Fingers hold this grip while a small crank goes round, up to about three turns a second. It has to spin on the crank's wire so that nothing rubs the skin.

Measure along the wire from its pinched stop, x = 0, outwards. The stop is two wings, 0.7 thick and 3.0 across. The wire is 2.5 mm steel. It ends in a round head, 3.4 across, from x = 4.8 to 5.6. The grip goes on from the wire's other end, while that is still straight and not yet pinched. On the way it passes a 7 mm length that is knurled to 2.58 across.

Later a panel with an 8.5 mm hole is passed over the grip. Loads are 15 N sideways at the outer end and 50 N pressing towards the stop. Bare hands, dry rooms, 50,000 a year.

The grip needs a smooth skin, a plain bearing and a hidden wire end. Free-cutting brass C360, turned from bar in one chucking and nickel plated, gives all three.

It is 6 mm across, which passes the 8.5 hole with room to tilt, and 8 mm long for two fingertips. A 2.6 bore runs on the wire over 4.5 mm. It clears the knurl by only 0.02, so it must still measure 2.6 after plating. Stop and head are 4.8 apart, so 0.3 mm of end play remains and the grip cannot bind.

A recess from the outer end, 4.4 wide and 3.5 deep, swallows the 3.4 head. The head ends about 2.5 mm below the rim, where no finger touches it, and 0.8 mm of wall remains round it. The 50 N push lands on the wings' tips, about 0.28 mm², which is 179 MPa. Pushed askew, the grip may sit on one wing at twice that, so denting is still to be tested. Outer edges are rounded 0.3.

The part in FreeCAD (millimetres):

```python
"""Knob. Its inner end, next to the stop, lies on z = 0; z runs outwards, as the brief's x does."""

import FreeCAD as App
import Part
from FreeCAD import Vector

KNOB_D = 6
KNOB_L = 8
KNOB_EDGE = 0.3
KNOB_BORE = 2.6
KNOB_RECESS_D = 4.4
KNOB_RECESS = 3.5

knob = Part.makeCylinder(KNOB_D / 2, KNOB_L)
rims = [e for e in knob.Edges if isinstance(e.Curve, Part.Circle)]
knob = knob.makeFillet(KNOB_EDGE, rims)

bore = Part.makeCylinder(KNOB_BORE / 2, KNOB_L)
recess = Part.makeCylinder(KNOB_RECESS_D / 2, KNOB_RECESS, Vector(0, 0, KNOB_L - KNOB_RECESS))

result = knob.cut(bore).cut(recess)
Part.show(result)
```
